An aluminium arm pushes wafers into a cassette. Its blunt front face stops close to wafers already seated in the slots below, and this piece covers that face.

- The face is 30 mm wide and 12 mm high. It has two M2 threads, 5 mm deep, 20 mm apart at half height.
- The pusher lies directly on top of the arm.
- Two seated wafers, 0.725 mm thick, lie 2.3 and 8.65 mm above the face's lower edge.
- At the front stop the bare face is 4.5 mm from their edges. A runaway can carry it 0.65 mm further. Seated wafers must not be touched even then.
- A wafer that was left short may be touched, but never by metal, screws included. The drive can press with 24 N at most.
- Clean room; wiped with alcohol; no residue that could reach a wafer.
- Yearly need: 120.

Only a wafer that was left short can meet this pad, but then it must meet plastic. I mill it from natural acetal, dry, so that no coolant stays on a surface that may touch a wafer.

The pad is 30 × 12 mm and covers the whole metal face, including the heights of both lower wafers.

Its thickness of 3 mm is a balance. It leaves 4.5 − 3 = 1.5 mm to the seated wafers at the stop, and 0.85 mm after a runaway. A 4 mm pad would leave 0.5 mm, less than the 0.65 mm of overrun, and would touch them.

Two M2 countersunk screws hold it. The countersinks open to 4.8 mm, which puts the heads 0.2 mm below the surface, so a flat edge across the pad cannot reach steel. About 1.7 mm of acetal remains below each countersink. The arm's face backs the pad, so the 24 N only compresses it.

CAD program (build123d, mm):

```python
"""Face pad. Origin: middle of the side that bears on the arm, 6 above the face's lower edge; y points up, z away from the arm."""

from build123d import *

FLAT_SINK_D = 4.4
FLAT_CLEAR = 2.2
HEAD_W = 30
HEAD_Z = (48, 60)
TONGUE_W = HEAD_W
PUSHER_SCREW_X = 10
PAD_T = 3
SCREW_SUNK = 0.2  # the heads lie under the faces of pusher and pad, so that no steel meets a wafer
SUNK_MOUTH_D = FLAT_SINK_D + 2 * SCREW_SUNK
ON, UNDER = (Align.CENTER, Align.CENTER, Align.MIN), (Align.CENTER, Align.CENTER, Align.MAX)
SIDES = (-1, 1)


def bore(d, depth):
    """A flat-bottomed or through hole under each current location."""
    Cylinder(d / 2, depth, align=UNDER, mode=Mode.SUBTRACT)


def countersunk(d, head, depth):
    bore(d, depth)
    Cone(0, head / 2, head / 2, align=UNDER, mode=Mode.SUBTRACT)


with BuildPart() as pad:
    Box(TONGUE_W, HEAD_Z[1] - HEAD_Z[0], PAD_T, align=ON)
    with Locations([(s * PUSHER_SCREW_X, 0, PAD_T) for s in SIDES]):
        countersunk(FLAT_CLEAR, SUNK_MOUTH_D, PAD_T)

result = pad.part
```
